- Covers the mains joints behind a fan motor, in a moist air stream. It must keep fingers and drips off them and let condensation out.
- Datum: centre of the flat steel disc it closes against, 78 mm across. Angles are seen from the cap's outside.
- Fixing: M4 threads at 45 mm radius, at 90, 210 and 330°, on arms that are 21 mm wide there.
- Under it: cord clamp and screws out to 36.3 mm radius, up to 8 mm high; a capacitor out to 35.8 mm, 12 mm high; terminal screws 15.4 mm high, within 20 mm of the centre.
- A 5.5 mm cord enters at 0°, its centre 4 mm above the disc.
- The lowest point, as mounted, is at 300°.
- Behind it, a damper leaves 20 mm above the disc. Air flows past outside the disc.
- It must resist burning if a joint overheats.
- 60,000 a year.

Insulation, fire resistance and two openings in the rim point to a moulding: PP V0 with 1.5 mm walls, in a plain two-plate mould.

The shell follows the disc's 39 mm radius, so it covers no more of the duct's section than the disc does. It is 18 mm high, which leaves 16.5 mm inside, 1.1 mm above the terminal screws. The wall has 3° of draft and still clears the capacitor's corners.

Only three ears reach beyond the disc. They are 11 mm wide and 2 mm thick, and lie over the arms.

The cord's notch is 5.5 mm wide at its inner end and 6.75 mm high, so it closes round the cord's upper side. A notch 6 mm wide and 4 mm high at 300° drains the cap, and is too small for a finger. Surface tension sets its size: it can hold back 0.072 N/m × (1/3 mm + 1/2 mm) = 60 Pa, or 6 mm of water, and the terminal strip begins 9 mm above the wall there. A notch 2 mm wide and 1.5 mm high could hold 17 mm and wet the terminals. Both are open to the rim, so the core forms them and the mould needs no slides. The cap drains; it is not sealed.

CAD program (CadQuery, mm):

```python
"""Terminal cap. Shuts terminals, capacitor, earth screw and cord clamp in against the bracket's disc."""

from math import radians, tan
import cadquery as cq

M4_CLEAR = 4.5
CORD_D = 5.5
FOOT_ANGLES = (0, 120, 240)
UNIT_TURN = 30
ARM_ANGLES = [a - UNIT_TURN for a in FOOT_ANGLES]
BRACKET_R = 39
CORD_LIFT = 4
CAP_H, CAP_T, CAP_DRAFT, CAP_EDGE = 18, 1.5, 3, 3
CAP_SCREW_R, CAP_EAR_W, CAP_EAR_T = 45, 11, 2
CAP_NOTCHES = [(180, CORD_D, CORD_LIFT + CORD_D / 2), (270 - UNIT_TURN, 6, 4)]  # angle, width, height: the cord's, and a drain at the lowest point; angles here and in ARM_ANGLES are seen from the disc's other side, 180 less the brief's


def cap_form(inset):
    """The solid within the cap's outer face (inset 0) or inner face (inset CAP_T)."""
    return (
        cq.Workplane("XY")
        .circle(BRACKET_R - inset)
        .extrude(CAP_H - inset, taper=CAP_DRAFT)
        .faces(">Z")
        .edges()
        .fillet(CAP_EDGE - inset)
    )


def cap_notch(angle, width, height):
    foot = width / 2 + height * tan(radians(CAP_DRAFT))
    return (
        cq.Workplane("YZ", origin=(BRACKET_R - 2 * CAP_T, 0, 0))
        .polyline([(-foot, 0), (foot, 0), (width / 2, height), (-width / 2, height)])
        .close()
        .extrude(3 * CAP_T)
        .edges("|X and >Z")
        .fillet(0.45 * width)
        .rotate((0, 0, 0), (0, 0, 1), 180 - angle)
    )


ear = (
    cq.Workplane("XY")
    .moveTo(BRACKET_R, 0)
    .slot2D(2 * (CAP_SCREW_R - BRACKET_R) + CAP_EAR_W, CAP_EAR_W)
    .moveTo(CAP_SCREW_R, 0)
    .circle(M4_CLEAR / 2)
    .extrude(CAP_EAR_T)
)

cap = cap_form(0)
for a in ARM_ANGLES:
    cap = cap.union(ear.rotate((0, 0, 0), (0, 0, 1), 180 - a))
cap = cap.cut(cap_form(CAP_T))
for angle, width, height in CAP_NOTCHES:
    cap = cap.cut(cap_notch(angle, width, height))

result = cap
```
